- Turns a cam shaft by 30° when a cord is drawn, inside a slim cover on a wearer's back. Datum: shaft axis; v along the cord's pull, w away from the wearer.
- Shaft 4.96 mm, with a flat 2 mm from its axis, facing −v.
- The cord runs along v at w −9, through a plastic bush 2.58 mm in diameter with a 4 mm flange. Its knot pulls on the −v side.
- A return spring, 5 mm outside, lies round the cord on the +v side and presses with up to 4 N. It should stay in line through the swing.
- Cord pull reaches 52 N if the motor stalls.
- Room: 8.8 mm along the shaft; the cover's floor lies at w −12.9.
- The cam can also turn 12° the other way.
- 20 a year.

Cord and spring share one straight line, but a lever's end moves on an arc. An arm centred on the shaft would carry the spring's seat 1.7 mm off that line in 30°. I hang the arm behind the pivot instead, with its middle at v −2.8. The seat then starts at v −1.8, swings to +2.9, and stays within about 0.3 mm of the line, or 0.6 mm when the cam turns 12° the other way.

The lever is milled from aluminium 6061-T6, 7 mm wide. The arm is 4.4 mm thick. At a stall, 52 N × 9 mm over a section of 22.6 mm³ is 21 MPa.

The spring sits in a counterbore 5.3 mm wide and 1.2 mm deep. A 2.5 mm hole behind it takes the cord's bush as a press fit. The end is rounded to 12.5 mm from the axis, which clears the cover's floor by 0.4 mm.

The hub's radius is 5 mm. From there to the shaft's flat is 3 mm, the length of an M2.5 × 3 set screw.

The model, in CadQuery:

```python
"""Lever."""

import math

import cadquery as cq

PIVOT_D = 5
FERRULE_HOLE = 2.5
LEVER_W = 7
LEVER_HUB_R = 5
LEVER_ARM = 9
LEVER_T = 4.4
LEVER_END = 12.5
LEVER_NECK_R = 2.5
LEVER_BACK, LEVER_FACE = -LEVER_HUB_R, LEVER_T - LEVER_HUB_R      # the arm hangs behind the pivot, so that its seat swings along the line of spring and cord
SPRING_SEAT = 5.3
SEAT_DEPTH = 1.2


def on_end(y):
    return (y, -math.sqrt(LEVER_END**2 - y**2))


lever = (
    cq.Workplane("YZ", origin=(-LEVER_W / 2, 0, 0))
    .moveTo(LEVER_BACK, 0)
    .threePointArc((LEVER_HUB_R, 0), (LEVER_FACE, -math.sqrt(LEVER_HUB_R**2 - LEVER_FACE**2)))
    .lineTo(*on_end(LEVER_FACE))
    .threePointArc(on_end((LEVER_BACK + LEVER_FACE) / 2), on_end(LEVER_BACK))
    .close()
    .extrude(LEVER_W)
)
lever = lever.edges("|X").filter(lambda e: -LEVER_HUB_R < e.Center().z < -1).fillet(LEVER_NECK_R)
lever = lever.edges("|X").filter(lambda e: e.Center().z < -LEVER_ARM).fillet(0.5)

lever = lever.faces(">X").workplane(origin=(0, 0, 0)).hole(PIVOT_D)
lever = lever.cut(cq.Workplane("XZ").circle(1.25).extrude(LEVER_HUB_R))      # M2.5
lever = (
    lever.copyWorkplane(cq.Workplane("ZX", origin=(0, 0, -LEVER_ARM)))
    .cboreHole(FERRULE_HOLE, SPRING_SEAT, SEAT_DEPTH - LEVER_FACE)
)

result = lever
```
